- Function: stop a water tank from sliding along a vehicle's deck. Straps already hold it down. Two of these stand at each end.
- Datum: centre of a 4.5 mm hole in the flat deck; x towards the tank, z up.
- Tank: its end wall stands at x = 9, and its bottom edge is rounded to 6 mm.
- A hose leaves the tank's end; its edge comes within 21 mm of the datum to one side.
- Load: the full tank, 2.2 kg, at 5.3 m/s², shared by two pieces: 6 N each.
- Splashes of water.
- Quantity: 4 a year.

A plain angle does this job: one foot under a screw, one upright against the tank. It is cut from 1.52 mm aluminium sheet and bent once, which needs no special tool.

The tank's rounded edge sets the height. Below 6 mm there is nothing flat to push on, so the upright rises to 14 mm. Its face stands at x = 8.5, which leaves 0.5 mm for a tank that isn't quite true. A width of 24 mm spreads the contact and clears the hose.

The bend's inner radius equals the sheet's thickness. It begins 5.5 mm from the hole's centre, so an M4 button head sits flat. Even with the load at the very top, 6 x 14 / 9.2 mm³ gives 9 MPa. Corners are rounded to 3 mm for hands and hoses.

The model, in FreeCAD:

```python
"""Tank cleat. Stops the tank along the vehicle. Its origin lies under its screw, and the tank toward +x."""

import FreeCAD as App
import Part
from FreeCAD import Vector
import math

WHEELBASE = 335
BAR = 12.7
TOWER_SETBACK = 21
BEAM_X = 464
BAR_XS = (-152, -TOWER_SETBACK, 204, WHEELBASE + TOWER_SETBACK, BEAM_X - BAR / 2)
TANK_X = 105
TANK_L = 180
CLEAT_T, CLEAT_W, CLEAT_H = 1.52, 24, 14
CLEAT_REACH = BAR_XS[2] - TANK_X


def bend(x, z, r, y):
    """A quarter arc about (x, z), from straight below it to its +x side."""
    c = r * math.sqrt(0.5)
    return Part.Arc(Vector(x, y, z - r), Vector(x + c, y, z - c), Vector(x + r, y, z)).toShape()


t, face = CLEAT_T, CLEAT_REACH - TANK_L / 2 - 0.5
side = -CLEAT_W / 2

# The folded sheet, seen from the side
profile = Part.Wire([
    Part.makeLine(Vector(-5.5, side, 0), Vector(face - 2 * t, side, 0)),
    bend(face - 2 * t, 2 * t, 2 * t, side),
    Part.makeLine(Vector(face, side, 2 * t), Vector(face, side, CLEAT_H)),
    Part.makeLine(Vector(face, side, CLEAT_H), Vector(face - t, side, CLEAT_H)),
    Part.makeLine(Vector(face - t, side, CLEAT_H), Vector(face - t, side, 2 * t)),
    bend(face - 2 * t, 2 * t, t, side),
    Part.makeLine(Vector(face - 2 * t, side, t), Vector(-5.5, side, t)),
    Part.makeLine(Vector(-5.5, side, t), Vector(-5.5, side, 0)),
])
cleat = Part.Face(profile).extrude(Vector(0, CLEAT_W, 0))

# The four free corners: the only edges as long as the sheet is thick
corners = [e for e in cleat.Edges if abs(e.Length - t) < 1e-4]
cleat = cleat.makeFillet(3, corners)

cleat = cleat.cut(Part.makeCylinder(4.5 / 2, t))

result = cleat
Part.show(result)
```
